Behind the padding of a doll's-house armchair's back we need a stiff, light, curved panel to sew the buttons through.

It is glued to two round cross rails, 3 mm in diameter, which may be cut away to seat it. Datum: the lower rail's axis; the upper axis is 45.1 mm rearward and 65.9 mm higher. From axis to axis the back follows 2 mm straight, a hollow of R42 through 42°, 39 mm straight, a crest of R14 through 35° the other way, and 2 mm straight. The panel's front runs 1.5 mm ahead of this line.

The uprights are 44 mm apart, and 0.5 mm cloth wraps both side edges. Thread of 0.3 mm passes out and back at 13 buttons. Along the front from the lower end, rows at 10, 36.8 and 63.6 mm have buttons at 0 and ±12 mm across; rows at 23.4 and 50.2 mm have them at ±6 mm.

A thumb presses mid-back with 5 N. Weight here tips the chair. Make 600 a year.

Low weight and a crest bend of about 15 mm radius both call for a thin sheet. I use 0.8 mm birch aircraft plywood, cut flat with its holes and then bent hot. It is curved along its length only, so no mould with a double curve is needed.

The width is 42.9 mm, which leaves 0.55 mm on each side for the cloth and a little glue. The panel ends over the rail axes, where the rails can be rebated by its thickness.

Each button has a 1 mm hole, wide enough for a needle and two passes of thread. The middle row's three holes make the weakest section. Between rails 80 mm apart, 5 N gives 100 N mm on 39.9 × 0.8² / 6 = 4.3 mm³, about 23 MPa. That is roughly a third of the plywood's strength along its face grain, without counting any help from the uprights. The face grain must therefore run from rail to rail: across it the sheet bears only some 10 MPa, and would break.

The model, in FreeCAD:

```python
"""Back former, lying flat. Turned by 67 degrees about +Y it stands up, facing +X, with the lower rail's axis at x = -2.4, z = 22.5."""

import math

import FreeCAD as App
import Part
from FreeCAD import Vector

WIDTH = 50
SIDE_T = 3
INSIDE = WIDTH - 2 * SIDE_T
GLUE = 0.05  # room for glue beside the cloth, at each side edge
LOW_AXIS = Vector(-2.4, 0, 22.5)
LEAN = 23
END_FLAT, HOLLOW_R, HOLLOW_TURN, MID_FLAT, CREST_R, CREST_TURN = 2, 42, 42, 39, 14, 35
ROLL_R = 1.5
CLOTH = 0.5
FORMER_T = 0.8
TUFT_HOLE = 1
FORMER_W, FORMER_REAR = INSIDE - 2 * (CLOTH + GLUE), ROLL_R - FORMER_T
FIRST_ROW = 10
ROW_PITCH = 13.4
BUTTON_PITCH = 12
BACK_TUFTS = [(FIRST_ROW + row * ROW_PITCH, k * BUTTON_PITCH) for row in range(5) for k in ((-0.5, 0.5) if row % 2 else (-1, 0, 1))]


def polar(length, angle):
    return Vector(length * math.cos(math.radians(angle)), 0, length * math.sin(math.radians(angle)))


def chord(radius, turn, way):
    """From start to end of an arc that sets off along way and turns by turn."""
    return polar(2 * radius * math.sin(math.radians(abs(turn) / 2)), way + turn / 2)


def back_line(w):
    """The line of the back, w in front of the cross rails' axes, as edges from the bottom up."""
    low = 90 + LEAN + HOLLOW_TURN
    mid = low - HOLLOW_TURN
    top = mid + CREST_TURN
    p0 = LOW_AXIS + polar(w, low - 90)
    p1 = p0 + polar(END_FLAT, low)
    p2 = p1 + chord(HOLLOW_R - w, -HOLLOW_TURN, low)
    p3 = p2 + polar(MID_FLAT, mid)
    p4 = p3 + chord(CREST_R + w, CREST_TURN, mid)
    p5 = p4 + polar(END_FLAT, top)
    in_hollow = p1 + chord(HOLLOW_R - w, -HOLLOW_TURN / 2, low)
    on_crest = p3 + chord(CREST_R + w, CREST_TURN / 2, mid)
    return [
        Part.LineSegment(p0, p1).toShape(),
        Part.Arc(p1, in_hollow, p2).toShape(),
        Part.LineSegment(p2, p3).toShape(),
        Part.Arc(p3, on_crest, p4).toShape(),
        Part.LineSegment(p4, p5).toShape(),
    ]


def band(rear, front):
    """The strip of the side view between two lines of the back."""
    a, b = back_line(rear), back_line(front)
    bottom = Part.LineSegment(a[0].valueAt(a[0].FirstParameter), b[0].valueAt(b[0].FirstParameter)).toShape()
    top = Part.LineSegment(a[-1].valueAt(a[-1].LastParameter), b[-1].valueAt(b[-1].LastParameter)).toShape()
    return Part.Face(Part.Wire([*a, top, *reversed(b), bottom]))


def across(profile, width):
    """A profile of the side view, drawn out across the back."""
    return profile.translated(Vector(0, -width / 2, 0)).extrude(Vector(0, width, 0))


def on_back(line, s, y=0):
    """The point s along the line of the back, and the direction from there toward the sitter."""
    for edge in line:
        if s <= edge.Length:
            break
        s -= edge.Length
    t = edge.getParameterByLength(s)
    return edge.valueAt(t) + Vector(0, y, 0), Vector(0, 1, 0).cross(edge.tangentAt(t))


FORMER_LINE = back_line(ROLL_R)

# Birch aircraft plywood, bent hot, with a hole behind each button
former = across(band(FORMER_REAR, ROLL_R), FORMER_W)
for s, y in BACK_TUFTS:
    at, normal = on_back(FORMER_LINE, s, y)
    former = former.cut(Part.makeCylinder(TUFT_HOLE / 2, 4 * FORMER_T, at - normal * (2 * FORMER_T), normal))

# the former is drawn standing up, then laid flat
result = former.rotated(Vector(0, 0, 0), Vector(0, 1, 0), LEAN - 90)
Part.show(result)
```
